Job: hold down the end of a cylinder's steel dust band on the end cover, and close the open end of the trough beneath it. x is the distance from the cover's joint face, heights are from the base.
- The cover is 30 mm long with its top at 40. A recess 27 mm wide runs its full length, floor at 39.
- The band is 13 mm wide and 0.15 thick, lies on that floor and ends at x = 12.
- In the middle of the recess runs a trough 12 mm wide. Its bed is arched to a radius of 12.5 mm, at 34 on the centreline, and runs level at 32.95 for the last 1 mm beside each wall.
- A plastic belt clamp fills the trough from x = 0.2 to 21.2, flush with the recess's floor. It carries the band, and has a clearance hole for the screw.
- One M3 tapped hole at x = 7, on the centreline.
- Other parts sit 0.2 mm above the cover, so stay below 40, and within the cover's length.
- The load is only the band's pull, a few newtons. Dusty air, 5 to 60 °C.
- 4,000 a year.

Clamping and closing can be one piece of sheet: a flat plate with a tab folded down at its end. It is laser cut from 304, which needs no coating.

The height decides the thickness. Lying on the band, the plate starts at 39.15; 0.8 mm of sheet brings its top to 39.95, just under the cover's.

The plate is 26.6 mm wide, 0.2 mm clear each side of the recess. The tab is 11.6 mm wide, clears the trough by the same, and ends 0.2 mm above the bed, so the fold needn't be exact. A straight foot that clears the bed's crown would leave 1.25 mm open to the dust at its corners, so the foot follows the bed: a radius of 12.7 mm about the height 21.5, ending level at 33.15 towards the corners. Its outer face is flush with the cover's end. Reliefs 1 mm wide beside the tab, 2.4 mm deep, let it bend at an inside radius of 0.8 mm without tearing the plate. A single 3.4 mm hole takes the screw.

The part in CadQuery (millimetres):

```python
"""Top plate. Clamps the dust band's end; its tab closes the trough, with a foot that follows the arched bed.
x = 0 is the cover's joint face, and the cover lies at negative x; z is the height from the base."""

import cadquery as cq

BORE = 25
AXIS_Z = 21.5
M3_CLEAR = 3.4
BARREL_TOP_Z = 39
BAND_THICKNESS = 0.15
COVER_LENGTH = 30
PLATE_RECESS_WIDTH = 27
TROUGH_WIDTH = 12
TROUGH_Z = 32.95  # the bed beside the walls
BAND_SCREW_X = -7
PLATE_THICKNESS, PLATE_BEND_RADIUS, PLATE_GAP = 0.8, 0.8, 0.2
PLATE_RELIEF_WIDTH, PLATE_RELIEF_DEPTH = 1, 2.4
PLATE_Z = BARREL_TOP_Z + BAND_THICKNESS
SHEET_RADIUS = 1

tab, top = TROUGH_WIDTH - 2 * PLATE_GAP, PLATE_Z + PLATE_THICKNESS
outer, inner, foot = -COVER_LENGTH, PLATE_THICKNESS - COVER_LENGTH, TROUGH_Z + PLATE_GAP
root = outer + PLATE_RELIEF_DEPTH
outer_radius = PLATE_BEND_RADIUS + PLATE_THICKNESS

plate = (
    cq.Workplane("XY", origin=(-(COVER_LENGTH + PLATE_GAP) / 2, 0, PLATE_Z))
    .rect(COVER_LENGTH - PLATE_GAP, PLATE_RECESS_WIDTH - 2 * PLATE_GAP)
    .extrude(PLATE_THICKNESS)
    .edges("|Z")
    .fillet(SHEET_RADIUS)
)
relief = (
    cq.Workplane("XY", origin=(outer, 0, PLATE_Z))
    .rect(2 * PLATE_RELIEF_DEPTH, tab + 2 * PLATE_RELIEF_WIDTH)
    .extrude(PLATE_THICKNESS)
)
screw_hole = (
    cq.Workplane("XY", origin=(BAND_SCREW_X, 0, PLATE_Z))
    .circle(M3_CLEAR / 2)
    .extrude(PLATE_THICKNESS)
)

fold = (
    cq.Workplane("XZ")
    .moveTo(outer, foot)
    .lineTo(inner, foot)
    .lineTo(inner, PLATE_Z - PLATE_BEND_RADIUS)
    .tangentArcPoint((inner + PLATE_BEND_RADIUS, PLATE_Z), relative=False)
    .lineTo(root, PLATE_Z)
    .lineTo(root, top)
    .lineTo(outer + outer_radius, top)
    .tangentArcPoint((outer, top - outer_radius), relative=False)
    .close()
    .extrude(tab / 2, both=True)
)

# the foot's arch, over the bed's
arch = (
    cq.Workplane("YZ", origin=(outer, 0, AXIS_Z))
    .circle(BORE / 2 + PLATE_GAP)
    .extrude(COVER_LENGTH / 2, both=True)
)

result = plate.cut(relief).cut(screw_hole).union(fold).cut(arch)
```
